A silicone glove covers our powered prosthetic hand. Under it we need a stiff cover over the back of the mechanism, so that the glove keeps its shape and stays out of the motors.

Datum: the wrist's bending axis, x to the fingers, z to the back of the hand, y across from the forearm's axis. Cover x = 15 to 70, from a seam at z = 3 upward; another cover closes the palm below. The glove's inside is a full oval: 54 mm wide and up to z = 25.9 at x = 20, 69 mm wide and the same height at x = 55. A 16 mm motor lies along x to 58.5, centred at y = 7.25, z = 15. It starts at x = 17.5, on the end of its worm housing, which spans y = −1 to 16 and has its top at z = 23.25, with corners rounded to 8.2 mm. A second 16 mm motor lies along x to 30.5, centred at y = −15.25, z = 6.

The thumb's ball turns about (x = 48, z = −9). It is 25.5 mm in radius and 33 mm wide, centred at y = −21.25. The frame's edge, at z = 17 and y = −4, has M2.5 threads 6 mm deep at x = 26 and 58.

Only knocks and the glove's pull load it. Two a year.

The surface is curved in every direction and only two are needed a year, so it is printed in nylon, without a mould. Nylon also takes knocks without cracking.

The outside follows the glove with 0.1 mm of gap. The wall is 1.4 mm: the motor's top is at z = 23, and the inside of the shell above it at about 23.7 near x = 18, with only 0.4 mm left at the motor's flank. At x = 15 the shell passes the second motor by 0.2 mm. So a thicker wall would touch them.

Near x = 15 a plain inside would cut into the worm housing's rounded corner, by less than 0.1 mm, with nothing left for the print's tolerance. So the inside has a recess 0.6 mm deep there, from x = 15 to 18 and y = 6 to 15, which leaves 0.8 mm of wall and about 0.5 mm of room.

Two blocks, 8 × 7.5 mm, reach down from the skin to the frame's edge. Each has a 2.9 mm hole under a 5 mm well, and the screw head rests on 3 mm of nylon, below the surface that the glove lies on. A square lower edge on the block at x = 26 would just touch the motor, with nothing left for the print's tolerance. So both blocks have a 1 mm bevel on that edge, which gives 0.3 mm of room.

A rounded opening, 1 mm larger than the thumb's ball all round, lets the thumb swing. The lower edge stops at z = 3.1, which leaves a little play at the seam.

CAD program (build123d, mm):

```python
"""Hand back shell."""

import functools
from bisect import bisect
from collections import namedtuple
from itertools import accumulate
from math import copysign, cos, hypot, pi, radians, sin, tan
from build123d import *

THUMB_AXIS, KNUCKLE_AXIS = (48, -9), (90, 5)   # x, z in the hand
X = Vector(1, 0, 0)
Z = Vector(0, 0, 1)
CUT, KEEP = Mode.SUBTRACT, Mode.INTERSECT


def across_x(x):
    """Sketch plane with (y, z) coordinates."""
    return Plane.YZ.offset(x)


def across_z(z):
    return Plane.XY.offset(z)


def outline(plane, corners):
    """A closed outline; a third number rounds its corner."""
    with BuildSketch() as sketch:
        with BuildLine():
            Polyline([c[:2] for c in corners], close=True)
        make_face()
        for corner in corners:
            if len(corner) > 2:
                fillet(sketch.vertices().sort_by_distance((*corner[:2], 0))[0], corner[2])
    face = sketch.face()
    return plane * (face if face.normal_at().Z > 0 else -face)


def panel(plane, u0, u1, v0, v1, radius=0):
    return outline(plane, [(u, v, radius) if radius else (u, v) for u, v in ((u0, v0), (u1, v0), (u1, v1), (u0, v1))])


def oval(plane, u0, u1, v0, v1, n=2.0):
    """A closed curve in that box. n: 2 an ellipse, 3 full, 6 nearly square."""
    bulge = lambda c: copysign(abs(c) ** (2 / n), c)
    fine = [Vector((u0 + u1 + (u1 - u0) * bulge(sin(t))) / 2, (v0 + v1 - (v1 - v0) * bulge(cos(t))) / 2) for t in (k * pi / 200 for k in range(401))]
    run = [0, *accumulate((b - a).length for a, b in zip(fine, fine[1:]))]
    spots = [(bisect(run, s := run[-1] * k / 24) - 1, s) for k in range(24)]
    points = [plane.from_local_coords(fine[i] + (fine[i + 1] - fine[i]) * ((s - run[i]) / (run[i + 1] - run[i]))) for i, s in spots]
    return Wire([Edge.make_spline(points, periodic=True, parameters=list(range(25)))])


def smooth(rows, x):
    """The row at x, on curves that pass through the given rows and never overshoot them."""
    rates = [[(v - u) / (b[0] - a[0]) for u, v in zip(a, b)] for a, b in zip(rows, rows[1:])]
    slopes = [rates[0], *([2 * p * q / (p + q) if p * q > 0 else 0 for p, q in zip(a, b)] for a, b in zip(rates, rates[1:])), rates[-1]]
    k = min(max(bisect([r[0] for r in rows], x) - 1, 0), len(rows) - 2)
    h = rows[k + 1][0] - rows[k][0]
    t = (x - rows[k][0]) / h
    return [(1 + 2 * t) * (1 - t) ** 2 * a + t * (1 - t) ** 2 * h * p + t * t * (3 - 2 * t) * b + t * t * (t - 1) * h * q for a, b, p, q in zip(rows[k], rows[k + 1], slopes[k], slopes[k + 1])]


@functools.cache
def body(rows, wall=0.0, count=14):
    """A smooth solid along X through rows (x, y0, y1, z0, z1, n); with wall, the room inside it."""
    sections = []
    for k in range(count):
        x = rows[0][0] + (rows[-1][0] - rows[0][0]) * k / (count - 1)
        row, ahead = smooth(rows, x), smooth(rows, x + 1)
        sides = [row[i] + wall * hypot(1, ahead[i] - row[i]) * (1 if i % 2 else -1) for i in range(1, 5)]
        sections.append(oval(across_x(x), *sides, row[5]))
    return Solid.make_loft(sections)


@functools.cache
def barrel(y, half, radius, n):
    """A solid of revolution about Y, centred at y."""
    turns = [radians(a) for a in (0, 4, 10, 20, 35, 55, 75, 90, 105, 125, 145, 160, 170, 176, 180)]
    rim = [Vector(-radius * abs(round(sin(t), 9)) ** (2 / n), y + half * copysign(abs(round(cos(t), 9)) ** (2 / n), cos(t)), 0) for t in turns]
    return Solid.revolve(Face(Wire([Edge.make_spline(rim, tangents=[-X, X]), Edge.make_line(rim[-1], rim[0])])), 360, Axis.Y)


PITCH = {2: 0.4, 2.5: 0.45, 3: 0.5, 4: 0.7, 5: 0.8, 14: 1}
CLEARANCE = {2: 2.4, 2.5: 2.9, 3: 3.4, 4: 4.5, 5: 5.5}
LEAD_IN = 0.3
DRILL_POINT = 140
Hole = namedtuple("Hole", "at way d depth kind")


def holes(kind, points, way, d, depth):
    """kind: thru, flat (flat floor), seat (bored, flat floor), ream, tap (through), blind (tapped), sink (90 degrees). Seats and reamed holes have a lead-in."""
    return [Hole(Vector(p), way, d, depth, kind) for p in points]


def clearance(points, way, thread, depth):
    return holes("thru", points, way, CLEARANCE[thread], depth)


def pilot_depth(hole):
    """How deep the tap drill goes in a blind thread."""
    return hole.depth + 1.6 * PITCH[hole.d]


def cut_holes(*lists):
    for kinds in (("flat", "seat", "sink"), ("thru", "ream", "tap", "blind")):
        tools = []
        for hole in (h for one in lists for h in one if h.kind in kinds):
            r, core = hole.d / 2, (hole.d - PITCH.get(hole.d, 0)) / 2
            if hole.kind == "sink":
                side = [(r, 0), (0, r)]
            elif hole.kind == "blind":
                side = [(r, 0), (r, hole.depth), (core, hole.depth), (core, pilot_depth(hole)), (0, pilot_depth(hole) + core / tan(radians(DRILL_POINT / 2)))]
            else:
                side = [*([(r + LEAD_IN, 0), (r, LEAD_IN)] if hole.kind in ("seat", "ream") else [(r, 0)]), (r, hole.depth), (0, hole.depth)]
            tools.append(Plane(hole.at, z_dir=hole.way) * Solid.revolve(Face(Wire.make_polygon([(u, 0, v) for u, v in [(0, 0), *side]])), 360, Axis.Z))
        if tools:
            add(tools, mode=CUT)


Gearing = namedtuple("Gearing", "module teeth face worm_d thread_length backlash")
HAND_GEARING = Gearing(0.8, 25, 7, 10, 12, 0.04)         # self-locking, lead angle 4.6 degrees
PLATE_Y = (-7, -1)
BOX_INNER = -8.25
GRASP_Y = PLATE_Y[0] + BOX_INNER
WHEEL_HALF = HAND_GEARING.face / 2
LEVER_THICKNESS = 5
THUMB_LEVER_Y = GRASP_Y - WHEEL_HALF
PLATE_BACK, PLATE_FRONT, SHELL_Y = 17, -12, sum(PLATE_Y) / 2
BACK_SCREWS_X, FRONT_SCREWS_X = (26, 58), (21, 31)
GLOVE_WALL = 1.6
INNER_WALL = 1.4
PALM_ROWS = ((8, -25, 26, -24, 26, 2.1), (20, -28.5, 29, -22.5, 27.5, 2.2), (35, -32, 33.5, -21.5, 27.5, 2.3), (55, -35, 37, -20, 27.5, 2.5), (74, -37.5, 38, -16.5, 24, 2.9), (KNUCKLE_AXIS[0] - 0.5, -38.2, 38.2, -9.3, 19.3, 3.4))
THUMB_ROUND = (THUMB_LEVER_Y - LEVER_THICKNESS / 2, 16.5, 25.5, 2)
SHELL_ENDS = (15, 70)
SHELL_SEAM = 3
WORM_RECESS, RECESS_WALL = (18, 6, 15), 0.8      # room for the worm housing: its end in x, its sides in y, and the wall that it leaves
BLOCK_BEVEL = 1                            # keeps the screw blocks off the motor


def shell_screws(side):
    level = PLATE_BACK if side > 0 else PLATE_FRONT
    return clearance([(x, SHELL_Y, level + 3 * side) for x in (BACK_SCREWS_X if side > 0 else FRONT_SCREWS_X)], -Z * side, 2.5, 3)


side = 1

screws = shell_screws(side)
with BuildPart() as shell:
    extrude(panel(across_z(SHELL_SEAM + 0.1 * side), *SHELL_ENDS, -50 if side > 0 else PLATE_Y[0], 50), 40 * side)
    add(body(PALM_ROWS, GLOVE_WALL + 0.1, 9), mode=KEEP)
    with BuildPart(mode=CUT):
        add(body(PALM_ROWS, GLOVE_WALL + 0.1 + INNER_WALL, 9))
        for hole in screws:
            foot, edge = hole.at.Z - 3 * side, SHELL_Y + 3.5
            extrude(outline(across_x(hole.at.X - 4), [(SHELL_Y - 4, foot), (edge - BLOCK_BEVEL, foot), (edge, foot + BLOCK_BEVEL * side), (edge, foot + 20 * side), (SHELL_Y - 4, foot + 20 * side)]), 8, mode=CUT)
    with BuildPart(mode=CUT):
        extrude(panel(across_z(PLATE_BACK), SHELL_ENDS[0] - 1, *WORM_RECESS), 20)
        add(body(PALM_ROWS, GLOVE_WALL + 0.1 + RECESS_WALL, 9), mode=KEEP)
    add(Pos(THUMB_AXIS[0], 0, THUMB_AXIS[1]) * barrel(THUMB_ROUND[0], THUMB_ROUND[1] + 1, THUMB_ROUND[2] + 1, 2), mode=CUT)
    cut_holes(screws, [Hole(h.at, -h.way, 5, 12, "flat") for h in screws])

result = shell.part
```
